Design the short link between an output switch's upper terminal and the output bus. It carries 250 A at 400 V, and may run at 2.5 A/mm² at most away from its bolt holes.

The terminal is M8 and is the datum. The bus tab, 25 mm wide, has its M8 nut 50 mm straight above and lies behind the link; both seats are in one plane. Bolts go in from the front with washers 18 mm across.

Around the terminal the switch case leaves a slot 26.7 mm wide, and the cover stands 13 mm below the bolt. The next phases are at 35 mm pitch, with an insulating barrier 2 mm thick midway to each. Bare bars need 8 mm of air between them.

The panel is indoors at 0 to 40 °C. Two go into each, so 1,200 a year.

With both seats in one plane, a straight flat bar does the job: 75 x 25 x 5 mm, with two 9 mm holes 50 mm apart. ETP copper carries the current in a small section, and tin keeps the joint faces from oxidising. It is laser-cut and deburred.

The case slot caps the width at 26.7 mm. At 25 mm the bar slips in with under 1 mm a side, and stands 10 mm from the next phase and 4 mm from each barrier.

Thickness has to supply the rest of the section. At 5 mm the load is 250 / (25 x 5) = 2.0 A/mm²; a 3 mm bar would run at 3.3, over the limit.

Each end goes 12.5 mm past its bolt. That seats the whole 18 mm washer, and at the switch it stops 0.5 mm short of the cover.

CAD program (build123d, mm):

```python
"""Short output stub."""

import math
from build123d import *

CASE_LENGTH = 170
TERMINAL_AT = 72
BAR_THICK = 5
BAR_NARROW = 25
BAR_CORNER = 2.5
LAP_END = 12.5  # from a bolt to the bar's end
BUS_PITCH = 25
BUS_FIRST = 12
BUS_LEVEL = {"L3": (0, 1), "N": (1, 1), "L2": (2, -1), "L1": (3, -1)}  # place in the stack, and whether its tabs point up or down
SPRING_PIN = (3, 5, 12)
CLEARANCE = {3.5: 4, 4: 4.5, 4.2: 4.8, 5: 5.5, 6: 6.6, 8: 9, 10: 11}
CLINCH = {4: (5.4, 7.9, 2), 5: (6.4, 8.7, 2), 6: (8.7, 11, 4), 8: (10.5, 12.7, 5.5)}  # hole, body, height
BAR_HOLE = CLEARANCE | {"nut": CLINCH[8][0], "pin": SPRING_PIN[1]}  # where bars lap, the rear one has a clinch nut M8


def bus_height(row, phase):
    return row + CASE_LENGTH / 2 + BUS_FIRST + BUS_LEVEL[phase][0] * BUS_PITCH


def lap_height(row, phase):
    return bus_height(row, phase) + BUS_LEVEL[phase][1] * BUS_PITCH


def outline(points, radius=0):
    """A polygon whose corners are rounded: all by one radius, or each by its own."""
    radii = radius if isinstance(radius, list) else [radius] * len(points)
    leftward = sum(a[0] * b[1] - a[1] * b[0] for a, b in zip(points, points[1:] + points[:1])) > 0
    with BuildSketch(mode=Mode.PRIVATE) as shape:
        Polygon(*(points if leftward else points[::-1]), align=None)
        for r in sorted(set(radii) - {0}):
            corners = [p for p, own in zip(points, radii) if own == r]
            fillet([v for v in shape.vertices() if any(math.dist((v.X, v.Y), p) < 1e-6 for p in corners)], r)
    return shape.sketch


def oblong(x0, x1, y0, y1, radius=0):
    return outline([(x0, y0), (x1, y0), (x1, y1), (x0, y1)], radius)


def flat(shape, thick, holes=()):
    """A flat piece on z = 0 with round holes (x, y, diameter)."""
    with BuildPart() as piece:
        with BuildSketch():
            add(shape)
            for x, y, d in holes:
                with Locations((x, y)):
                    Circle(d / 2, mode=Mode.SUBTRACT)
        extrude(amount=thick)
    return piece.part


def stub_length(phase):
    return lap_height(0, phase) - TERMINAL_AT


width = BAR_NARROW
holes = [(0, 8), (stub_length("L3"), 8)]
end = LAP_END

shape = oblong(-width / 2, width / 2, -LAP_END, holes[-1][0] + end, BAR_CORNER)

result = flat(shape, BAR_THICK, [(0, y, BAR_HOLE[thread]) for y, thread in holes])
```
